Six identical spacers go into each quadcopter, 2,400 a year. Five stand on the heads of press nuts, 1.5 mm above the floor, and carry the top deck, and one lies across the nose between two camera plates.

- The faces they separate are 20 mm apart in every place.
- An M3 screw enters each end, by 5.5 to 6.5 mm depending on the place.
- A printed antenna holder with a 5.2 mm bore slides over the one at the tail, so no spacer may be thicker than that.
- The deck carries 0.38 kg of battery and camera. At full thrust the craft accelerates at 87 m/s², which makes 33 N in all.
- They stay outdoors, in wet grass at times, and are taken apart often for repairs.

The load is no problem. Even if one spacer took all 33 N, the 12.6 mm² left around an M3 thread in a 5 mm bar would see under 3 MPa. What matters is equal length and a thread that survives repairs.

I turn them from 5 mm 6061-T6 bar, which leaves a 1 mm wall outside the thread and slips into the holder's bore with 0.2 mm to spare. Anodising deals with wet grass.

The 2.5 mm tapping hole runs right through. Each end is threaded 8 mm deep, so the longest screw, at 6.5 mm, stops 1.5 mm before the thread runs out. Two screws from opposite ends never meet, since together they use at most 13 of the 20 mm.

Both ends are alike, with a 0.3 mm chamfer, so there is no wrong way round.

The part in FreeCAD (millimetres):

```python
"""Standoff."""

import FreeCAD as App
import Part
from FreeCAD import Vector

POST_D, POST_L, POST_THREAD, M3_PILOT = 5, 20, 8, 2.5
CHAMFER = 0.3

post = Part.makeCylinder(POST_D / 2, POST_L)
post = post.makeChamfer(CHAMFER, [e for e in post.Edges if isinstance(e.Curve, Part.Circle)])
post = post.cut(Part.makeCylinder(M3_PILOT / 2, POST_L))
for z in (0, POST_L - POST_THREAD):
    post = post.cut(Part.makeCylinder(3 / 2, POST_THREAD, Vector(0, 0, z)))

result = post.removeSplitter()
Part.show(result)
```
